Cover panel beside the door opening of a delivery robot, on its right; 2,000 a year.

Datum: robot axis and floor; y toward the door, right side at negative x, mm.

- Outer skin: flush with a cone of radius 211.5 at 570 high and 208 at 890.
- Rail behind: outer face at x -203, M3 threads at y 9, 620 and 700 high.
- Front cover ends at y 0.
- Lower rear cover ends at 585 high, 3 thick; half its thickness is free for a joint.
- Door: turns at radius 197. The opening's edge runs from y 149 at the bottom to y 137 at 784 high.
- Head cap, radius 204, stands inside the upper edge, from 845 high at y 0 to 796 at y 116.
- A clip, 24 wide and 788 to 808 high, is bonded inside this panel's upper corner by the door, and straddles the cap's rim.
- A loose strip, 38 wide, covers the seam at y 0 up to 734.
- Load: a 40 N push.

Two screws at one edge hold this panel, so its other edges need help. Along the bottom a tongue 6 mm deep and 1.4 mm thick slips behind the lower cover, which keeps this panel from standing proud of it.

The tongue doesn't stop a push on this panel, which moves it inward, away from the lower cover. With the door open, 40 N on the lower corner beside it acts 130 mm from the rail. On the two tabs alone, 18 mm high and 2.5 mm thick, that would be 5,200 N mm, or 139 MPa, where ABS yields at about 40 MPa. The head cap backs the panel only 200 mm higher, and the wall between twists too easily to help. So a lug hangs from the foot of the return, 6 mm down inside the lower cover, 4 mm thick in x and 5 mm long in y. It stands 125 mm from the rail, and so takes 42 N. At its tip, 6.5 mm below the return, that bends it with 20 MPa; a lug 10 mm deep would see 33 MPa. It stays 3.5 mm clear of the turning door. Being thicker than the return, it may leave a slight sink mark on the return's face toward the door.

The designer of the lower cover is asked for a rib along y on the lug's inner side, to bear it: 2 mm thick, from 565 to 585 high, its outer face at x -143. It stands on that cover's own inward wall beside the door, and ends at radius 201. The lug clears it by 0.5 mm, so the corner gives that much before it is held. Without the rib the lug bears on nothing.

Beside the door the 3 mm wall turns inward. This return stiffens the free edge and hides the gap. It ends at radius 201, 4 mm from the turning door. Its outer edge is rounded to 2.5 mm, as guests reach past it.

The part is moulded in ABS, which forms skin, return, tongue, lug and screw tabs in one shot. The two tabs are 2.5 mm thick and lie on the rail. Their holes are 4.5 mm for M3 screws, so the panel can be shifted 0.75 mm to even out the seams. Half of the strip's opening is cut into the edge at y 0, and the strip then hides the screws. The upper edge overlaps the head cap from outside.

The model, in build123d:

```python
"""Right cheek."""

import math
from functools import cache
from build123d import *

WALL = 3
DRAFT = 1
ROOT_R = WALL / 2  # in the inside corners between moulded walls
SEAT_HALF = 4  # a moulded lug is without draft only this far from its screw
SEAM = 0.5  # gap between two covers
FAR = 300  # beyond the widest cover
SKIN = [(243, 218), (217.5, 400), (211.5, 570), (208, 890)]  # radius, height: two arcs flare out of a slim cone
SHELL_FOOT = 221
SHOULDER_Z = 857  # at the side seams
REAR_EDGE = [(233, 311), (223, 333), (201, 385), (174, 452), (158, 515), (149, 585), (141, 700), (137, 784)]  # y, z of the door surround
REAR_CORNER = [(132, 810), (116, 827)]
SILL_Z = 585
REAR_EDGE_R = 2.5
RETURN_EDGE_R = 0.4  # blunts the cheeks' edges beside the door
LAP = 6  # of the cheeks inside the lower rear cover
LAP_Y = (26, 132)
LUG_X, LUG_Y, LUG_RISE = (143.6, 147.6), (140, 145), 10  # the lug hangs as deep as the lap, and is rooted so far up the return
HEAD_R = 204  # foot of the head cap
STRIP_W = 38
STRIP_Z = (388, 734)
RAIL_X = 203
TAB_ZS, TAB_H, TAB_T, TAB_SCREW_Y = (425, 550, 620, 700), 18, 2.5, 9
TOP_Z = 923
TOP_SLOPE = 0.27
CLEAR = {3: 3.4, 4: 4.5, 5: 5.5, 6: 6.6, 8: 9}


def block(x=(-FAR, FAR), y=(-FAR, FAR), z=(-FAR, 4 * FAR)):
    """A box between the given limits."""
    limits = [sorted(v) for v in (x, y, z)]
    return Solid.make_box(*(b - a for a, b in limits), Plane([a for a, _ in limits]))


@cache
def skin(inset=0):
    rows = [(r - inset, z) for r, z in SKIN]
    with BuildPart() as body:
        with BuildSketch(Plane.XZ):
            with BuildLine():
                curve = Line(rows[-1], rows[-2])
                for end in rows[-3::-1]:
                    curve = TangentArc(curve @ 1, end, tangent=curve % 1)
                Polyline(rows[-1], (0, rows[-1][1]), (0, rows[0][1]), rows[0])
            make_face()
        revolve(axis=Axis.Z)
    return body.part


def drum(radius, z=(0, 4 * FAR)):
    return Solid.make_cylinder(radius, z[1] - z[0], Plane.XY.offset(z[0]))


@cache
def rear_outline(inset=0):
    """Lower rear cover and cheeks seen from the side. The inset outline leaves the return beside the door, and is open above it."""
    edge = [(y - inset, z) for y, z in REAR_EDGE]
    foot, seam = SHELL_FOOT - 4 * inset, SEAM / 2 - 4 * inset
    with BuildPart() as body:
        with BuildSketch(Plane.YZ):
            with BuildLine():
                side = Spline(*edge)
                if inset:
                    Polyline(edge[-1], (FAR, edge[-1][1]), (FAR, TOP_Z), (seam, TOP_Z), (seam, foot))
                else:
                    Spline(edge[-1], *REAR_CORNER, tangents=(side % 1, (-1, TOP_SLOPE)))
                    Polyline(REAR_CORNER[-1], (seam, SHOULDER_Z), (seam, foot))
                Polyline((seam, foot), (FAR, foot), (FAR, edge[0][1]), edge[0])
            make_face()
        extrude(amount=FAR, both=True)
    return body.part


def rounded_jacket(outline, above, radius):
    """The skin within a side outline, with its free edge rounded above a height."""
    with BuildPart() as body:
        add(skin())
        add(outline, mode=Mode.INTERSECT)
        fillet([e for e in body.edges(Select.NEW) if e.center().Z > above and abs(e.center().Y) > SEAM], radius)
    return body.part


def strip_window(side, inset=0, taper=0, start=RAIL_X + TAB_T):
    with BuildPart() as body:
        with BuildSketch(Plane((side * start, 0, sum(STRIP_Z) / 2), x_dir=(0, 0, 1), z_dir=(side, 0, 0))):
            SlotOverall(STRIP_Z[1] - STRIP_Z[0] - 2 * inset, STRIP_W - 2 * inset)
        extrude(amount=FAR - start, taper=taper)
    return body.part


def seam_tabs(sides, way, heights):
    """Tabs that run from a shell's wall to the side rail; way is the shell's side of the seam."""
    reach = 4 * TAB_H
    grow = reach * math.tan(math.radians(DRAFT))
    plan = [(RAIL_X + 0.4, SEAM / 2), (RAIL_X + TAB_T, SEAM / 2), (RAIL_X + TAB_T, STRIP_W / 2), (RAIL_X + TAB_T + grow / 2, reach),
            (RAIL_X - grow / 2, reach), (RAIL_X, TAB_SCREW_Y + SEAT_HALF), (RAIL_X, TAB_SCREW_Y - SEAT_HALF)]
    with BuildPart() as tabs:
        with BuildSketch():
            for side in sides:
                Polygon(*[(side * x, way * y) for x, y in plan[:: side * way]], align=None)
        extrude(amount=SHOULDER_Z)
        with BuildSketch(Plane.YZ):
            with Locations(*[(0, z) for z in heights]):
                Polygon((0, -TAB_H / 2), (way * reach, -TAB_H / 2 - grow), (way * reach, TAB_H / 2 + grow), (0, TAB_H / 2), align=None)
                with Locations((way * TAB_SCREW_Y, 0)):
                    Circle(CLEAR[4] / 2, mode=Mode.SUBTRACT)
        extrude(amount=FAR, both=True, mode=Mode.INTERSECT)
        add(skin(WALL / 2), mode=Mode.INTERSECT)
    return tabs.part


@cache
def rear_jacket(inset=0):
    if not inset:
        return rounded_jacket(rear_outline(), REAR_EDGE[0][1], REAR_EDGE_R)
    with BuildPart() as body:
        add(skin(inset))
        add(rear_outline(inset), mode=Mode.INTERSECT)
        fillet([e for e in body.edges(Select.NEW) if e.center().Y > SEAM and e.center().Z < REAR_EDGE[-1][1] - WALL], ROOT_R)
    return body.part


def foot_lug():
    """Hangs from the return's foot; a rib of the lower rear cover bears it when the free corner is pushed in."""
    foot, top = SILL_Z - LAP, SILL_Z + SEAM + LUG_RISE
    with BuildPart() as lug:
        with BuildSketch(Plane((sum(LUG_X) / 2, LUG_Y[0], (foot + top) / 2), x_dir=(1, 0, 0), z_dir=(0, 1, 0))):
            Rectangle(LUG_X[1] - LUG_X[0], top - foot)
        extrude(amount=LUG_Y[1] - LUG_Y[0] + WALL / 2, taper=-DRAFT)  # into the return
        add(block(y=(LUG_Y[1], FAR), z=(0, SILL_Z + SEAM)), mode=Mode.SUBTRACT)  # room for the lower cover's inward wall
    return lug.part


@cache
def make_left_cheek():
    with BuildPart() as below:  # all under the seam but the lap
        add(block(z=(0, SILL_Z + SEAM)))
        add(skin(WALL / 2 + 0.1), mode=Mode.SUBTRACT)
        fillet(below.edges().filter_by(GeomType.CIRCLE).sort_by(Axis.Z)[-1], ROOT_R / 2)
        add(block(z=(0, SILL_Z + SEAM)) - block(y=LAP_Y, z=(SILL_Z - LAP, SILL_Z + 1)))
    with BuildPart() as cheek:
        add(rear_jacket())
        add(block(x=(0, FAR), z=(SILL_Z - 2 * LAP, TOP_Z)), mode=Mode.INTERSECT)
        add(rear_jacket(WALL), mode=Mode.SUBTRACT)
        add(drum(HEAD_R - WALL), mode=Mode.SUBTRACT)
        add(below.part, mode=Mode.SUBTRACT)
        fillet(cheek.edges().filter_by(lambda e: e.length > STRIP_W).sort_by(Axis.X)[0], RETURN_EDGE_R)
        add(strip_window(1), mode=Mode.SUBTRACT)
        add(seam_tabs((1,), 1, TAB_ZS[2:]))
        add(foot_lug())
    return cheek.part


@cache
def make_right_cheek():
    with BuildPart() as cheek:
        mirror(make_left_cheek(), Plane.YZ)
    return cheek.part


result = make_right_cheek()
```
